Along each side of a transfer cart, a plate closes the top of the box girder and carries the foot of a scissor lift. Sizes are from the cart's centre line (x) and mid-length (y), in mm.

- Girder walls under it: x = 700 to 710 and 905 to 915. End plates: y = ±985 to ±995.
- Cross beams 80 wide end at x = 700; one is centred at y = 710.
- The lift's base frame lies on top, from x = 590 outward. Its M16 bolts stand at (650, -820), (650, 130) and (740, 820), with nuts that are hard to reach later.
- Lift rollers bring up to 9.5 kN at x = 740, between y = -750 and -543. Fixed pivots stand at (650, 760).
- A battery lid needs the space inside x = 580. Nothing may pass x = 1,000.
- Yearly need: 120, left and right together.

One S235 plate, 10 mm thick, 360 mm wide and 2,000 mm long, does the whole side. It reaches from x = 590, level with the base frame's edge and clear of the lid, to x = 950. That is 35 mm past the outer wall, which leaves a ledge for a fillet weld.

The rollers run at x = 740, only 30 mm from the inner wall's face, so the plate bends over a short distance and needs no stiffener. The fixed pivot is 10 mm from the edge of the cross beam at y = 710, which takes most of its load.

The three bolt holes are 17.5 mm, the normal clearance for M16, with nuts welded underneath because they are hard to hold later. The plate is laser-cut in one pass. The same cut serves both sides: the left one is simply turned over before its nuts go on.

The model, in OpenSCAD:

```openscad
// Top side plate, the right one. The origin is the middle of its underside, at x = 770, y = 0 on the cart.

$fn = 96;

LENGTH = 2000;
WIDTH = 1900;
PLATE = 10;
OPENING = 590; // half the width of the opening in the top
BASE_BOLTS = [[650, -820], [650, 130], [740, 820]]; // of the right side, measured on the cart, clear of roller and pivot lug
length = WIDTH / 2 - OPENING;
width = LENGTH;
thickness = PLATE;
holes = [for (p = BASE_BOLTS) [p.x - (WIDTH / 2 + OPENING) / 2, p.y]];
d = 17.5;
eps = 0.01;

difference() {
    translate([-length / 2, -width / 2, 0])
        cube([length, width, thickness]);
    for (p = holes)
        translate([p.x, p.y, -eps])
            cylinder(d = d, h = thickness + 2 * eps);
}
```
